- Links a friction hinge under a fixed roof to a hood in front of that roof. The hood turns up by 90°.
- Datum: the hinge axis, hood shut, mm.
- Hinge leaf: upright, 50 wide, its front face 6.5 ahead of the axis, ending 25 below it. Two countersunk M5 holes, 30 apart, lie 15 below the axis.
- Hood: a level pad 6.5 above the axis, from 53 to 78 ahead, with M5 threads 30 apart, 68 ahead.
- The roof's edge lies between them. Its underside is 9.5 above the axis, and its tip 45.5 ahead. The arm must pass round it, and stop against the underside at 90°.
- A circuit board's top edge is 62 below the axis.
- Worst load: 40 N pushed on the open hood, 280 from the axis, shared by two arms: 5.6 N m each.
- 800 needed a year.

A straight arm would run into the roof's edge as the hood opens, so this one is a swan neck. From the hinge leaf it drops to 50 mm below the axis, runs 42 mm forward, and rises to the hood's pad. The roof's tip is sqrt(45.5² + 9.5²) = 46.5 mm from the axis. The neck's inner faces stand 48.5 mm off, so the tip clears them by 2 mm throughout the swing. At 90° the leg beside the hinge lies flat under the roof and stops the hood. The lowest face is 51.5 mm below the axis, clear of the board.

It is laser cut from 3 mm mild steel, bent three times with a 3 mm inner radius, and zinc plated. Two 5 mm holes leave 50 mm of the 60 mm strip, so 5,600 N mm / (50 x 3² / 6) gives 75 MPa, about a third of the steel's 235 MPa yield.

The leg is tapped M5 for the hinge's screws. The tab has 5.5 mm clearance holes, because the threads there are in the hood.

The part in FreeCAD (millimetres):

```python
"""Hinge arm."""

import FreeCAD as App
import Part
from FreeCAD import Vector

UP = Vector(0, 0, 1)
BACK = Vector(0, 1, 0)
RIGHT = Vector(1, 0, 0)
CLEAR = {2: 2.4, 3: 3.4, 4: 4.5, 5: 5.5}
HINGE_Z = 381.5
HINGE_PITCH = 30
BARREL_R = 6.5
ARM_T, ARM_W, ARM_REACH, ARM_TAB, PAD_Z = 3, 60, 50, 28, 388  # swan-neck hinge arms


def bore(shape, d, depth, places, up=UP):
    """Holes that run down from each place."""
    return shape.cut([Part.makeCylinder(d / 2, depth, p, -up) for p in places])


def round_corners(shape, radius, corners):
    """Fillet the edges along x that pass through the corners."""
    edges = [e for e in shape.Edges if any(e.CenterOfMass.distanceToPoint(c) < 0.01 for c in corners)]
    return shape.makeFillet(radius, edges)


ARM_LEG, ARM_TOP = -BARREL_R - ARM_T / 2, PAD_Z - HINGE_Z - ARM_T / 2
HALF_T = ARM_T / 2

# Corners of the three bends, from the leg to the tab
outer = [
    Vector(0, ARM_LEG + HALF_T, -ARM_REACH - HALF_T),
    Vector(0, -ARM_REACH - HALF_T, -ARM_REACH - HALF_T),
    Vector(0, -ARM_REACH + HALF_T, ARM_TOP + HALF_T),
]
inner = [
    Vector(0, ARM_LEG - HALF_T, -ARM_REACH + HALF_T),
    Vector(0, -ARM_REACH + HALF_T, -ARM_REACH + HALF_T),
    Vector(0, -ARM_REACH - HALF_T, ARM_TOP - HALF_T),
]
outline = [
    Vector(0, ARM_LEG + HALF_T, -7),
    outer[0],
    outer[1],
    inner[2],
    Vector(0, -ARM_REACH - ARM_TAB, ARM_TOP - HALF_T),
    Vector(0, -ARM_REACH - ARM_TAB, ARM_TOP + HALF_T),
    outer[2],
    inner[1],
    inner[0],
    Vector(0, ARM_LEG - HALF_T, -7),
]

# Sheet bent with an inner radius of one thickness
profile = Part.Face(Part.makePolygon(outline + outline[:1]))
profile.translate(RIGHT * (-ARM_W / 2))
arm = profile.extrude(RIGHT * ARM_W)
arm = round_corners(arm, 2 * ARM_T, outer)
arm = round_corners(arm, ARM_T, inner)

LEAF_HOLES = [Vector(s * HINGE_PITCH / 2, -BARREL_R, -HINGE_PITCH / 2) for s in (-1, 1)]
TAB_HOLES = [Vector(s * HINGE_PITCH / 2, -ARM_REACH - ARM_TAB + 10, PAD_Z - HINGE_Z) for s in (-1, 1)]
arm = bore(arm, 5, ARM_T, LEAF_HOLES, BACK)
arm = bore(arm, CLEAR[5], ARM_T, TAB_HOLES)

result = arm
Part.show(result)
```
